Open-topped housing on a robotic mower for cameras, display, loudspeaker and controls. x from the middle, y from the nose, z from the ground.

- Below: shell and lid, top face z 186, in a well 245 wide, y 90 to 540. Screws from below: 4.2 mm at ±88/135, ±98/300, ±90/470; 3.5 mm at ±19/244, ±19/326. Cables need 28 mm at 0/256, a 10 mm spindle passes at 0/313. A foam gasket on the lid, whose face is at z 184 there, squeezed from 3 to 2 mm, rings both.
- Above: 3 mm roof cover, outside z 250 to 259 in the middle and 10 to 17 lower at the sides, on 3 mm foam tape squeezed to 1.85. Screws from above at x ±50, y 112, 186, 282, 362, 448, seats z 239; from below at ±52/521, ±97/123, ±104/240, ±103/350, ±100/455, seats z 229 to 233.
- Cover drains at ±22/492 and 33/313.
- Front: glued window 86 × 46, z 202 to 248; through holes in it pass three lenses at z 225, x -17, 8 and 22, sealed by a rubber gasket on its back. Their bracket has 2.9 mm screws at ±24/120, seats z 199. Loudspeaker 28 mm across at x -69.6, z 223; its bracket has 2.9 mm screws at -77.1/110 and -62.1/110, seats z 199.
- Sides: 2 mm charging contacts, underside z 235, on 2.9 mm screws at ±95/109 and ±109/204; sealant fills their slots.
- Hose, sun. 60,000 a year.

So many parts fix to this housing that it has to be one moulding, or every joint would be another leak. PC-ABS is tough and takes the gloss paint that shields it from the sun.

It is a tray with a 3.5 mm floor and sides and a front of about 4.3 mm. The walls lean outward, the front by 13°, so they leave the mould easily; the window's recess and the side fins need slides. The rim follows the cover 4.85 mm below its outside: 3 mm of cover and 1.85 mm of tape, a squeeze of 38%.

Water must neither enter from below nor run down the cable opening. Screws from below end in blind bosses, those for the cover run in wells whose 3.9 mm holes need a bonded seal under each screw's head, and 6.5 mm kerbs ring the cable and spindle openings. Three pipes carry the cover's drains through the floor; each mouth squeezes an O-ring from 2 to 1.6 mm.

Seven cross ribs stiffen the floor. The window lies in a 1.6 mm recess between two slotted grilles, which are open only before the loudspeaker. Side fins support the charging contacts.

The model, in CadQuery:

```python
"""Head."""

from math import hypot, radians, sin, tan
import cadquery as cq

WALL = 4
HEAD_T = 3.5
SKIN = 3
THIN = 2.5
DRAFT, RIB_DRAFT = 1, 0.6
PILOT = {2.9: 2.3, 3.5: 2.8, 4.2: 3.4}  # cored holes for thread-forming screws
CLEAR = {2.9: 3.2, 3: 3.4, 3.5: 3.9, 4: 4.5, 4.2: 4.6}
DISC_Y = 313
WELL_Z = 186
HEAD_SCREWS = [(88, 135), (98, 300), (90, 470)]
TAPE_T = 1.85
NECK_SCREWS = [(19, 244), (19, 326)]
LOOM_Y = 256
LOOM_D = 28
KNOB_WELL = 232
HEAD_FOOT = [(100, 92, 12), (121, 156, 90), (113, 483, 42), (83, 538, 18)]
HEAD_TOP, HEAD_TOP_Z = [(97, 74.5, 12), (122.6, 150, 90), (114.5, 484, 42), (84, 539.5, 18)], 260
ROOF = [(60, 255, 3, 11), (130, 259, 1.2, 15), (260, 258.5, 1, 17), (400, 255.5, 1, 15), (560, 250.5, 1, 10)]  # y, height, fall at x 62, fall at x 122
WINDOW = (86, 202, 248)
EYE_Z = 225
GRILLE_X, GRILLE_Z, GRILLE_PITCH, GRILLE_SLOTS = (55, 92, 84), 209.3, 5.4, 6  # inner end, outer end of the lowest and of the highest slot
WING = [(131, 105), (133.5, 208)]
WING_Z, WING_T, WING_W, WING_SCREWS = 235, 2, 6, [(95, 109), (109, 204)]
BRACKET_Z = 199
BRACKET_SCREWS = [(24, 120)]
FRAME_SCREWS = [(50, y) for y in (112, 186, 282, 362, 448)]
TRAY_Z = 242
TAIL_SCREW, TAIL_SEAT = (52, 521), 232  # two more hold the cover's tail, from below
RIM_SCREWS = [(97, 123, 233), (104, 240, 230.5), (103, 350, 229), (100, 455, 229)]  # x, y, seat: these draw its sides down on the seal, from below
SPEAKER = (-69.6, -3.3)
SPEAKER_D = (16, 23, 28)
EYE_SLOT = (1, 58, 21)
SPEAKER_SCREWS = [(SPEAKER[0] + x, 110) for x in (-7.5, 7.5)]
KEY = (0, 492, 68, 40, 6)
KEY_FLOOR = 236
KEY_STEM_X = 22
DRAINS = [(KEY_STEM_X, KEY[1], KEY_FLOOR, 19), (-KEY_STEM_X, KEY[1], KEY_FLOOR, 19), (33, DISC_Y, KNOB_WELL, 7)]  # pipes through the head: x, y, the floor they drain, the diameter of the cover's spigot, which stretches the O-ring a little


def both(half):
    """A whole outline from the corners (x, y, radius) of its +x half, nose first."""
    return [*half, *[(-x, y, r) for x, y, r in reversed(half)]]


def paired(*points):
    return [(side * x, *rest) for x, *rest in points for side in ((1, -1) if x else (1,))]


def contour(corners, z, inset=0):
    """A closed wire through anticlockwise convex corners (x, y, radius), moved in by inset, at height z."""
    count, moved, bends, edges = len(corners), [], [], []
    for k, (x, y, r) in enumerate(corners):
        here = cq.Vector(x, y, z)
        a = (here - cq.Vector(*corners[k - 1][:2], z)).normalized()
        b = (cq.Vector(*corners[(k + 1) % count][:2], z) - here).normalized()
        moved.append((here + cq.Vector(-a.y - b.y, a.x + b.x, 0) * (inset / (1 + a.dot(b))), r - inset))
    for k, (p, r) in enumerate(moved):
        a, b = (moved[k - 1][0] - p).normalized(), (moved[(k + 1) % count][0] - p).normalized()
        half = a.getAngle(b) / 2
        bends.append((p + a * (r / tan(half)), p + (a + b).normalized() * (r / sin(half) - r), p + b * (r / tan(half))))
    for k, bend in enumerate(bends):
        edges.append(cq.Edge.makeThreePointArc(*bend))
        edges.append(cq.Edge.makeLine(bend[-1], bends[(k + 1) % count][0]))
    return cq.Wire.assembleEdges(edges)


def peg(x, y, d, z0, z1, draft=DRAFT):
    """A round boss or hole, d across at z0, that narrows by the draft toward z1."""
    high, way = abs(z1 - z0), cq.Vector(0, 0, 1 if z1 > z0 else -1)
    if not draft:
        return cq.Solid.makeCylinder(d / 2, high, cq.Vector(x, y, z0), way)
    return cq.Solid.makeCone(d / 2, d / 2 - high * tan(radians(draft)), high, cq.Vector(x, y, z0), way)


def rod(x, y, d, z0, z1):
    return peg(x, y, d, z0, z1, 0)


def pilot(x, y, screw, mouth, end):
    """The cored hole for a thread-forming screw."""
    return peg(x, y, PILOT[screw] + 0.1, mouth, end, 0.55)


def lead_in(x, y, d, z, way, wide=0.5):
    """The chamfer on the mouth, at z, of a hole that opens up (way 1) or down (-1)."""
    return peg(x, y, d + 2 * wide + 0.2, z + 0.1 * way, z - (wide + 0.1) * way, 45)


def cross_rib(y, side, z0, z1, thick):
    """A rib across the head, from -side to side, rooted at z0."""
    slim = 2 * (z1 - z0) * tan(radians(RIB_DRAFT))
    return (
        cq.Workplane("XY", origin=(0, y, z0))
        .rect(2 * side, thick)
        .workplane(offset=z1 - z0)
        .rect(2 * side - slim, thick - slim)
        .loft(ruled=True)
        .val()
    )


def lengthwise(x, z, wide, high, r, y0, y1):
    """A block with rounded corners in the front view, run from y0 to y1."""
    return cq.Workplane("XY", origin=(x, (y0 + y1) / 2, z)).box(wide, y1 - y0, high).edges("|Y").fillet(r)


def group(solids):
    return cq.Workplane("XY").newObject(solids)


def under_roof(depth):
    """All that lies below the crowned top of the head."""
    sections = []
    for y, z, near, far in ROOF:
        half = [(62, near), (92, near + 0.36 * (far - near)), (122, far), (150, 1.65 * far)]
        falls = [*[(-x, fall) for x, fall in half[::-1]], (0, 0), *half]
        points = [cq.Vector(x, y, z - depth - fall) for x, fall in falls]
        sides = [points[-1], cq.Vector(150, y, 150), cq.Vector(-150, y, 150), points[0]]
        crown = cq.Edge.makeSpline(points, parameters=[x for x, _ in falls])
        sections.append(cq.Wire.assembleEdges([crown, *[cq.Edge.makeLine(a, b) for a, b in zip(sides, sides[1:])]]))
    return cq.Solid.makeLoft(sections)


def head_outline(z, front=0):
    """The head's outline at a height; its walls lean out toward the top."""
    share = (z - WELL_Z) / (HEAD_TOP_Z - WELL_Z)
    (x, y, r), *rest = [tuple(a + (b - a) * share for a, b in zip(p, q)) for p, q in zip(HEAD_FOOT, HEAD_TOP)]
    return both([(x, y + front, r), *rest])


def head_form(depth):
    walls = cq.Solid.makeLoft([contour(head_outline(z, 0.25 * depth), z, depth) for z in (WELL_Z + depth, HEAD_TOP_Z)], True)
    # the front, the rear, the top and the bottom are flat; the sides twist a little
    faces = [cq.Face.makeFromWires(face.outerWire()) if abs(face.normalAt().x) < 1e-6 else face for face in walls.Faces()]
    return cq.Solid.makeSolid(cq.Shell.makeShell(faces))


def face_y(z):
    """Where the head's front lies at a height."""
    return head_outline(z)[0][1]


FACE = cq.Plane(origin=(0, face_y(EYE_Z), EYE_Z), xDir=(1, 0, 0), normal=(0, WELL_Z - HEAD_TOP_Z, HEAD_TOP[0][1] - HEAD_FOOT[0][1]))  # z points out of the head's front
BEHIND_FACE = 1.25 * HEAD_T * -FACE.zDir.y  # the head's front wall


def front_layer(depth):
    """All that lies ahead of the head's front, and `depth` into it."""
    return cq.Workplane(FACE).workplane(offset=-depth).rect(300, 160).extrude(depth + 60)


def grille():
    """The slots of both grilles, and the rows of small holes in their floors: only those inside the loudspeaker's gasket go through."""
    slots, holes = [], []
    centre = FACE.toWorldCoords((*SPEAKER, -BEHIND_FACE))  # on the inside of the head's front
    inner, lowest, highest = GRILLE_X
    for k in range(GRILLE_SLOTS):
        z, outer = GRILLE_Z + k * GRILLE_PITCH, lowest + (highest - lowest) * k / (GRILLE_SLOTS - 1)
        for side in (1, -1):
            slot = lengthwise(side * (inner + outer) / 2, z, outer - inner, 3.2, 1.4, 60, 110)
            slots += slot.intersect(front_layer(2.2)).solids().vals()
            for x in [side * (inner + 2.6 + 4 * n) for n in range(7)]:
                through = hypot(x - centre.x, z - centre.z) < SPEAKER_D[1] / 2 - 1.8
                end = face_y(z) + (6 if through else 2.8)
                holes.append(cq.Solid.makeCylinder(1, end - 70, cq.Vector(x, 70, z), cq.Vector(0, 1, 0)))
    return slots, holes


SEAL_GAP = SKIN + TAPE_T  # the rim lies this far under the roof


def head_posts():
    return [(x, y, TRAY_Z - SKIN, 3.5) for x, y in paired(*FRAME_SCREWS)] + [(x, y, WING_Z, 2.9) for x, y in paired(*WING_SCREWS)]


def frame_wells():
    """The places and seats of the screws that go up into the cover."""
    return paired((*TAIL_SCREW, TAIL_SEAT), *RIM_SCREWS)


def drain_pipe(x, y, level, bore):
    """A pipe up from the head's floor, and the way through it. Its mouth squeezes an O-ring from 2 to 1.6 round a spigot of the cover, and puts no lift on it."""
    top = level - SKIN - 0.5
    return peg(x, y, bore + 6.6, top, WELL_Z + 1, -RIB_DRAFT), [
        peg(x, y, bore + 3.2, top - 3, top + 1, -RIB_DRAFT),
        lead_in(x, y, bore + 3.2, top, 1),
        peg(x, y, bore + 0.4, top - 2, WELL_Z - 1, -RIB_DRAFT),
    ]


floor, (front, rear) = WELL_Z + HEAD_T, WING
head = cq.Workplane(obj=head_form(0)).intersect(cq.Workplane(obj=under_roof(SEAL_GAP)))

fin_long = rear[1] - front[1] - 16.6
fin = (
    cq.Workplane("YZ", origin=(100, (front[1] + rear[1]) / 2, WING_Z + 1.6))
    .rect(fin_long, 4.4)
    .workplane(offset=30)
    .rect(fin_long - 0.9, 3.5)
    .loft(ruled=True)
)
fin_plan = (
    cq.Workplane("XY", origin=(0, 0, 220))
    .polyline([(90, front[1]), (front[0] - WING_W - 0.3, front[1]), (rear[0] - WING_W - 0.3, rear[1]), (90, rear[1])])
    .close()
    .extrude(30)
)
head = head.union(fin.intersect(fin_plan).mirror("YZ", union=True))
head = head.cut(cq.Workplane(obj=head_form(HEAD_T)))

walls = [peg(x, y, 7.6, top, floor - 1, -RIB_DRAFT) for x, y, top, _ in head_posts()]
walls += [peg(x, y, 6.8, floor - 1, BRACKET_Z) for x, y in paired(*BRACKET_SCREWS) + SPEAKER_SCREWS]
head = head.union(group(walls))
# blind bosses for the screws from the lid, wells for those into the cover, and kerbs round the ways down through the lid
below = paired(*[(*at, 4.2, floor + 13) for at in HEAD_SCREWS], *[(*at, 3.5, floor + 11.5) for at in NECK_SCREWS])
bosses = [peg(x, y, 2 * d + 0.8, floor - 1, top) for x, y, d, top in below]
bosses += [peg(x, y, 12.4, seat, floor - 1, -RIB_DRAFT) for x, y, seat in frame_wells()]
head = head.union(group(bosses))
ways = [(0, LOOM_Y, LOOM_D), (0, DISC_Y, 14)]
head = head.union(group([peg(x, y, d + 4.6, floor - 1, floor + 6.5) for x, y, d in ways]))
ribs = ((170, 118), (222, 117.5), (280, 116), (335, 114.6), (390, 113), (425, 112.4), (500, 101))
head = head.union(group([cross_rib(y, side, floor - 1, floor + 7, 2.2) for y, side in ribs]))
pipes = [drain_pipe(*drain) for drain in DRAINS]
head = head.union(group([wall for wall, _ in pipes]))

holes = [one for x, y, top, d in head_posts() for one in (pilot(x, y, d, top + 1, top - 12), peg(x, y, 4.8, WELL_Z - 1, top - 14, RIB_DRAFT))]
holes += [pilot(x, y, 2.9, BRACKET_Z + 1, floor) for x, y in paired(*BRACKET_SCREWS) + SPEAKER_SCREWS]
holes += [pilot(x, y, d, WELL_Z - 1, top - THIN) for x, y, d, top in below]
holes += [one for x, y, seat in frame_wells() for one in (peg(x, y, 8, seat - WALL, WELL_Z - 1, -RIB_DRAFT), rod(x, y, CLEAR[3.5], seat - WALL - 1, seat + 1))]
holes += [peg(x, y, d, WELL_Z - 1, floor + 7, -RIB_DRAFT) for x, y, d in ways]
holes += [one for _, way in pipes for one in way]
head = head.cut(group(holes))
for x, y in WING_SCREWS:
    wing_slot = cq.Workplane("XY", origin=(x + 4.5, y, WING_Z)).box(135 - x - 4.5, 8.3, WING_T + 0.2, centered=(False, True, False))
    head = head.cut(wing_slot).cut(wing_slot.mirror("YZ"))

slots, pores = grille()
wide, low, high = WINDOW
window = lengthwise(0, (low + high) / 2, wide, high - low, 1.5, 60, 110).intersect(front_layer(1.6))
head = head.cut(window).cut(group(slots))
head = head.cut(lengthwise(EYE_SLOT[0], EYE_Z, *EYE_SLOT[1:], 4, 60, 95)).cut(group(pores))

result = head
```
